- This is the beam between a robot's roll joint and its wrist; it also houses the two wrist motors.
- Datum: roll axis = x, wrist centre at x = 640.
- Root: steel hub with an 80 mm spigot, end face at x = 201, seven M6 screws and a 4 mm dowel on a 69 mm circle. A 55 mm tube and a cable channel beside it pass through.
- Wrist housing: flat flange at x = 532, y −35 to −109, z ±48.
- Motors: 40 mm square, 157 mm long plus 26 mm for plugs, faces at x = 494, 22 mm spigots with O-rings. With its pinion and screw, each shaft stands out 32 mm from the face. Shafts at y −58.9, z 21 and y −67.7, z −21. Spur gears need the room from x = 506 to 532, which the wrist's oil reaches.
- Beyond x = 431 nothing may stand above y = −35: hoses bend there.
- A separate cover closes the +y side, with six M4 screws and a foam gasket that is 2.5 mm thick when squeezed.
- Load: 280 N m bending at the root, and 110 N m of twist at the roll drive's peak. Every kilogram loads the shoulder.
- Dust and splashes; 1,500 a year.

Low weight decides for aluminium. A356 is sand-cast round one core, which gives the long hollow shape at this volume, and the seats are milled.

The gears fill the front end and the root has only a 55 mm hole, so the motors go in from the side, and the beam is a channel open toward the cover. It is 98 mm high with walls of about 5.5 mm, but only 3 mm under the gear pocket. An open channel twists easily, so a bridge 10 mm thick and 61 mm long closes it into a box behind the motors, and a rib along each rim ties the bridge to the root. The bridge ends at x = 298. A motor goes in 34 mm behind its place, so that its shaft clears the wall by 2 mm; its back is then at x = 303, 5 mm from the bridge. The plugs, which reach back to x = 311, go on once the motor is in place; on the way in they would hit the bridge. Stress at the root is estimated at under 50 MPa, still to be tested.

The motors bolt to a 12 mm wall, with the gear pocket on its other side. Six M5 threads and two dowels hold the wrist housing. Past x = 431 the beam drops below y = −35 for the hoses.

CAD program (CadQuery, mm):

```python
"""Forearm."""

import math
import cadquery as cq

X, Y, Z = cq.Vector(1, 0, 0), cq.Vector(0, 1, 0), cq.Vector(0, 0, 1)


class Holes:
    """Like holes, drilled along way from their mouths or screw seats."""

    def __init__(self, at, way, d, depth, kind="clear", sink=()):
        self.at, self.way, self.d, self.depth = at, way, d, depth
        self.kind = kind  # or "tap" (blind), "tap through", "ream" (blind)
        self.sink = sink  # counterbore above the seat: diameter, height


class Bore:
    """A stepped bore, cut along way from a face: steps of (diameter, depth from the face)."""

    def __init__(self, at, way, steps, seats=(0,)):
        self.at, self.way, self.steps = at, way, steps
        self.seats = seats  # the steps that have a lead-in


def spaced(count, first=0.0):
    return [first + 360 * k / count for k in range(count)]


def bolt_circle(plane, pcd, angles):
    return [plane.toWorldCoords((pcd / 2 * math.cos(math.radians(a)), pcd / 2 * math.sin(math.radians(a)), 0)) for a in angles]


def dowel_seat(at, way, d, depth, kind="ream"):
    """The holes that dowels are pressed into."""
    return Holes(at, way, d - TIGHT / 2, depth, kind)


def dowel_hole(at, way, d, depth, kind="ream"):
    """The holes that slip over dowels."""
    return Holes(at, way, d + DOWEL_SLIP, depth, kind)


def pilot_drill(d):
    """The drill that goes before a reamer."""
    return round(d - 0.2, 1) if d < 13 else d - 0.25


def mirrored(half):
    """A whole outline from the half that lies above its first axis."""
    return half + [(u, -v, *r) for u, v, *r in reversed(half) if v]


DRAFT = math.tan(math.radians(1.2))
TIGHT = 0.02  # of press fits; half of it on dowels and some bearings
LEAD_IN = 0.5
MARK_W, MARK_DEPTH = 1.5, 0.8
PITCH = {3: 0.5, 4: 0.7, 5: 0.8, 6: 1, 8: 1.25, 10: 1.5, 12: 1.75, 16: 2}
CLEAR = {3: 3.4, 4: 4.5, 5: 5.5, 6: 6.6, 8: 9, 10: 11, 16: 18}
RUN_OUT, REAM_ROOM, DRILL_POINT = 2.5, 1, 140
DOWEL = 4
DOWEL_SLIP = 0.03
MOTOR_40_SPIGOT, MOTOR_40_SPIGOT_H, MOTOR_40_PCD = 22, 3, 30  # with a tapped face
HYPOID_OFFSET = 21
J4_STACK, J4_STACK_PIN = (69, spaced(8)[1:]), (69, [157.5])  # seven screws and a dowel, counted from the cable channel
CHANNEL = mirrored([(20, 12, 3.5), (35, 12, 3.5)])  # the wrist motors' cables pass the roll joint (J4) in it, outside the 55 mm tube (the liner)
ROOT_X, LID_X, PANEL_END, WRIST_X = (198, 211), 431, 509, 532
FOREARM_HALF, FOREARM_PARTING, FOREARM_WALL = 49, -40, 5.5
FOREARM_ROWS = [(ROOT_X[0], -60, 16), (216, -66, 16), (262, -100, 16), (296, -109, 16), (480, -109, 16), (506, -109, 5), (WRIST_X, -109, 5)]  # x, far face, corner
LID_Y, LID_TOP, LID_FLAT, BEAM_Y, COVER_T = 22, 46, 25, -35, 3
LID_SCREWS, LID_SCREW_Z = (226, 365), 44
FOAM_GAP = 2.5
LID_BOSS_R = 7.5
SEAT_Y, STEP_X, LOW_SEAT_Y = LID_Y - FOAM_GAP, LID_X - COVER_T - FOAM_GAP, BEAM_Y - COVER_T - FOAM_GAP  # the gasket's faces on the forearm
BRIDGE_X, BRIDGE_TOP, BRIDGE_T, BRIDGE_HALF, RIB_Y = (237, 298), LID_TOP - COVER_T - 2, 10, 41, -30
BRIDGE = mirrored([(BRIDGE_TOP, 23, 3), (SEAT_Y + 4, BRIDGE_HALF), (SEAT_Y, BRIDGE_HALF), (SEAT_Y, 45), (RIB_Y, 45)])
BRIDGE_ARCH = mirrored([(BRIDGE_TOP - BRIDGE_T, 16, 10), (15, 31, 10), (0, 40, 10), (RIB_Y - 1, 46)])
WRIST_MOTOR_X, GEAR_FLOOR_X = 494, 506
J5_PINION_Y, J6_PINION_Y = -85, -87.5
GEAR_MODULE = 0.6
J5_WHEEL_TEETH, J6_WHEEL_TEETH, WRIST_PINION_TEETH = 62, 41, 25
WRIST_MOTORS = [
    (J5_PINION_Y + GEAR_MODULE * (J5_WHEEL_TEETH + WRIST_PINION_TEETH) / 2, HYPOID_OFFSET),
    (J6_PINION_Y + GEAR_MODULE * (J6_WHEEL_TEETH + WRIST_PINION_TEETH) / 2, -HYPOID_OFFSET),
]
GEAR_POCKET = mirrored([(-47, 41, 6), (-106, 41, 19.5)])
WRIST_SCREWS, WRIST_DOWELS = mirrored([(-42, 29), (-42, 40), (-104, 42)]), mirrored([(-42, 15)])
ROOT_BORE = Bore((ROOT_X[0], 0, 0), X, [(80, 3), (55.4, 14)], (0, 1))
LINER_SCREW = Holes([(232, 0, -45.5)], Z, 4, 17.5, "tap through", sink=(8, 4))
ROOT = cq.Plane((ROOT_X[0] + 3, 0, 0), (0, -1, 0), (1, 0, 0))  # the hub's seat, with its x toward the cable channel
ROOT_HOLES = Holes(bolt_circle(ROOT, *J4_STACK), X, 6, 12, "tap through")
ROOT_PIN = dowel_hole(bolt_circle(ROOT, *J4_STACK_PIN), X, DOWEL, 7)
ROOT_MARK, ROOT_MARK_LENGTH = (ROOT_X[0], 6, -48), 10
WRIST_MOTOR_BORES = [Bore((GEAR_FLOOR_X, y, z), -X, [(MOTOR_40_SPIGOT, GEAR_FLOOR_X - WRIST_MOTOR_X + 1)]) for y, z in WRIST_MOTORS]
WRIST_MOTOR_HOLES = Holes([(GEAR_FLOOR_X, y, z + side * MOTOR_40_PCD / 2) for y, z in WRIST_MOTORS for side in (1, -1)], -X, CLEAR[4], GEAR_FLOOR_X - WRIST_MOTOR_X)
WRIST_HOLES = Holes([(WRIST_X, y, z) for y, z in WRIST_SCREWS], -X, 5, 13, "tap")
FOREARM_DOWELS = dowel_seat([(WRIST_X, y, z) for y, z in WRIST_DOWELS], -X, DOWEL, 6)
LID_HOLES = Holes([(x, SEAT_Y, z * LID_SCREW_Z) for x in LID_SCREWS for z in (-1, 1)], -Y, 4, 10, "tap")
PANEL_HOLES = Holes([(PANEL_END - 6, LOW_SEAT_Y, z * LID_SCREW_Z) for z in (-1, 1)], -Y, 4, 10, "tap")
BELLY_HOLES = Holes([(x, y, -FOREARM_HALF + 2) for x in (250, 320) for y in (-46, -20)], Z, 6, 7, "tap", sink=(10, 3))


def section_plane(x):
    return cq.Plane.named("YZ", (x, 0, 0))


def outline(corners, plane):
    """A closed wire through corners (u, v), or (u, v, radius) where the corner is rounded."""
    path = cq.Workplane(plane)
    for k, (u, v, *radius) in enumerate(corners):
        here = start = cq.Vector(u, v, 0)
        if radius:
            before, after = corners[k - 1], corners[(k + 1) % len(corners)]
            a = (cq.Vector(before[0], before[1], 0) - here).normalized()
            b = (cq.Vector(after[0], after[1], 0) - here).normalized()
            half = a.getAngle(b) / 2
            reach, bulge = radius[0] / math.tan(half), radius[0] / math.sin(half) - radius[0]
            start = here + a * reach
        path = path.lineTo(start.x, start.y) if k else path.moveTo(start.x, start.y)
        if radius:
            middle, end = here + (a + b).normalized() * bulge, here + b * reach
            path = path.threePointArc((middle.x, middle.y), (end.x, end.y))
    return path.close()


def parted(corners, parting):
    """A symmetric section along the pull, which runs with u: sides that cross the parting get their draft."""
    out = []
    for a, b in zip(corners, corners[1:] + corners[:1]):
        u, v, *radius = a
        out.append((u, v - math.copysign(abs(u - parting) * DRAFT, v), *radius))
        if (u - parting) * (b[0] - parting) < 0:
            out.append((parting, v))
    return out


def block(x0, x1, y0, y1, z0, z1):
    return cq.Workplane().box(x1 - x0, y1 - y0, z1 - z0, centered=False).translate((x0, y0, z0))


def spun(profile, at, way):
    """A profile of (radius, height) revolved about way."""
    out = cq.Vector(way.y, way.z, way.x)
    return outline(profile, cq.Plane(at, out, out.cross(way))).revolve(360, (0, 0, 0), (0, 1, 0))


def boss(top, way, d, height, draft=3 * DRAFT):
    """A cast boss that widens along way from its top face."""
    return spun([(0, 0), (d / 2, 0), (d / 2 + draft * height, height), (0, height)], top, way)


def drilled(*patterns):
    """What drills, taps and reamers take out."""
    cuts = cq.Workplane()
    for h in patterns:
        r, pitch = h.d / 2, PITCH.get(h.d, 0)
        profile = [(0, -h.sink[1]), (h.sink[0] / 2, -h.sink[1]), (h.sink[0] / 2, 0), (r, 0)] if h.sink else [(0, 0), (r, 0)]
        profile.append((r, h.depth))
        if h.kind in ("tap", "ream"):
            core, end = ((h.d - pitch) / 2, h.depth + RUN_OUT * pitch) if h.kind == "tap" else (pilot_drill(h.d) / 2, h.depth + REAM_ROOM)
            profile += [(core, h.depth), (core, end), (0, end + core / math.tan(math.radians(DRILL_POINT / 2)))]
        else:
            profile.append((0, h.depth))
        for p in h.at:
            cuts.add(spun(profile, p, h.way))
    return cuts


def bored(*bores):
    """What boring takes out."""
    cuts = cq.Workplane()
    for b in bores:
        profile, top = [(0, 0)], 0
        for k, (d, depth) in enumerate(b.steps):
            profile += ([(d / 2 + LEAD_IN, top), (d / 2, top + LEAD_IN)] if k in b.seats else [(d / 2, top)]) + [(d / 2, depth)]
            top = depth
        cuts.add(spun(profile + [(0, top)], b.at, b.way))
    return cuts


def forearm_section(x, far, corner):
    half = [(LID_TOP, LID_FLAT + 2, 4), (LID_Y + 3, FOREARM_HALF, 3), (far, FOREARM_HALF, corner)]
    return outline(parted(mirrored(half), FOREARM_PARTING), section_plane(x)).val()


def forearm_skin():
    """Forearm and cover as one body."""
    return cq.Workplane(obj=cq.Solid.makeLoft([forearm_section(*row) for row in FOREARM_ROWS], True))


def forearm_room(reach=60):
    half = FOREARM_HALF - FOREARM_WALL
    rows = [(ROOT_X[1], -63, 12)] + [(x + 2, far, 12) for x, far, _ in FOREARM_ROWS[1:4]] + [(WRIST_MOTOR_X + 2, FOREARM_ROWS[-1][1], 12)]
    sections = [
        outline(mirrored([(reach, half - 2), (FOREARM_PARTING, half), (far + FOREARM_WALL, half - 0.5, r)]), section_plane(x)).val()
        for x, far, r in rows
    ]
    room = cq.Workplane(obj=cq.Solid.makeLoft(sections, True))
    room = room.cut(block(WRIST_MOTOR_X, GEAR_FLOOR_X, -90, reach, -37, 37))  # the motors' pad
    for p in LID_HOLES.at:
        room = room.cut(spun([(0, -5), (LID_BOSS_R, -5), (LID_BOSS_R, 18, 5), (0, 18)], p, -Y))
    for x, y, z in BELLY_HOLES.at:
        room = room.cut(boss((x, y, z + 13), -Z, 14, 12))
    x, y, z = LINER_SCREW.at[0]
    return room.cut(boss((x, y, z + 17), -Z, 12, 16))


def forearm_bridge():
    """Bridge and ribs. Between bridge and root a window takes the cover's bosses and lets the cable tie in."""
    length = BRIDGE_X[1] - ROOT_X[1]
    return (
        outline(BRIDGE, section_plane(ROOT_X[1])).extrude(length)
        .cut(outline(BRIDGE_ARCH, section_plane(ROOT_X[1])).extrude(length))
        .cut(block(ROOT_X[1], BRIDGE_X[0], SEAT_Y, 60, -60, 60))
    )


root_mark = (
    cq.Workplane("XY", origin=(ROOT_MARK[0] + ROOT_MARK_LENGTH / 2, ROOT_MARK[1], ROOT_MARK[2] + MARK_DEPTH))
    .slot2D(ROOT_MARK_LENGTH + MARK_W, MARK_W)
    .extrude(-2 * MARK_DEPTH)
)

forearm = (
    forearm_skin()
    .cut(block(ROOT_X[1], 600, SEAT_Y, 60, -60, 60))
    .cut(block(STEP_X, PANEL_END + 0.5, LOW_SEAT_Y, 60, -60, 60))
    .cut(block(STEP_X, 600, BEAM_Y, 60, -60, 60))
    .cut(forearm_room())
    .union(forearm_bridge())
    .cut(outline(GEAR_POCKET, section_plane(GEAR_FLOOR_X)).extrude(WRIST_X - GEAR_FLOOR_X))
    .cut(bored(ROOT_BORE, *WRIST_MOTOR_BORES))
    .cut(bored(*[Bore((WRIST_MOTOR_X, y, z), X, [(MOTOR_40_SPIGOT, MOTOR_40_SPIGOT_H)]) for y, z in WRIST_MOTORS]))  # lead-ins for the O-rings
    .cut(outline(CHANNEL, ROOT).extrude(ROOT_HOLES.depth))
    .cut(drilled(ROOT_HOLES, ROOT_PIN, WRIST_MOTOR_HOLES, WRIST_HOLES, FOREARM_DOWELS, LID_HOLES, PANEL_HOLES, BELLY_HOLES, LINER_SCREW))
    .cut(root_mark)
)

result = forearm
```
